A shaft-spraying robot carries each of its lamps and cameras on a bent tube that stands on the steel deck. This part holds the foot of that tube.

- The deck is flat steel plate, 8 mm thick, with an 8 mm drain hole on the tube's axis.
- The tube is 25 mm outside with a 2 mm wall, painted, and stands upright with its end on the deck.
- Lamp, camera and hood weigh about 3 kg together, 225 mm to one side of the axis.
- The fitter turns the tube to aim the lamp, locks it with one spanner size, and can lift it out.
- Wet shaft; water must not stand in the joint.
- 40 a year.

The socket has to guide an upright tube, let it turn, and lock it. A plain ring turned from S355 tube does this and welds straight to the deck around the drain hole. By itself the hole empties only the inside of the tube: the tube's flat end on the deck shuts it off from the gap between tube and ring, where water would stand. So a notch through the ring's wall at the foot, 6 mm wide and 5 mm high, lets the gap run out onto the deck at any angle of the tube. The weld stops on each side of the notch and leaves it open. Water also clings in a gap of only 0.2 mm a side, so the fitter greases the tube's foot before it goes in.

- Bore 25.4 mm: 0.4 mm of play lets the painted tube slide in and turn.
- Height 45 mm: the lamp's moment, 3 × 9.81 × 0.225 = 6.6 N m, becomes a side force of only about 150 N at each end.
- Outside 42 mm: the wall is 8.3 mm, so an M8 clamp bolt gets about one diameter of thread in the ring itself, with no welded nut.
- The tapped hole sits 28 mm up, clear of the weld at the foot.
- The notch is under the clamp bolt, which presses the tube away from that side, so the gap is widest there.
- The ring's four round edges have a 1 mm chamfer, which leads the tube in at the top, and at the foot of the bore leads water round to the notch.

CAD program (FreeCAD, mm):

```python
"""Arm socket."""

import FreeCAD as App
import Part
from FreeCAD import Vector

ARM_TUBE = 25
SOCKET_D, SOCKET_H, SOCKET_SCREW = 42, 45, 28
SOCKET_NOTCH = (6, 5)  # width and height; drains the gap round the tube, and stays free of weld


def turned(*points):
    """The solid of revolution about z of a half section (radius, height)."""
    corners = [Vector(r, 0, z) for r, z in points]
    face = Part.Face(Part.makePolygon(corners + corners[:1]))
    return face.revolve(Vector(0, 0, 0), Vector(0, 0, 1), 360)


def sleeve(outer, bore, length, edge=0.5, z=0):
    """A ring with all four edges chamfered."""
    r, b, top = outer / 2, bore / 2, z + length
    return turned((b + edge, z), (r - edge, z), (r, z + edge), (r, top - edge), (r - edge, top), (b + edge, top), (b, top - edge), (b, z + edge))


def make_arm_socket():
    socket = sleeve(SOCKET_D, ARM_TUBE + 0.4, SOCKET_H, 1)
    screw = Part.makeCylinder(8 / 2, SOCKET_D, Vector(0, 0, SOCKET_SCREW), Vector(1, 0, 0))
    width, height = SOCKET_NOTCH
    # through the wall under the screw only
    notch = Part.makeBox(SOCKET_D, width, 2 * height, Vector(0, -width / 2, -height))
    return socket.cut(screw).cut(notch)


result = make_arm_socket()
Part.show(result)
```
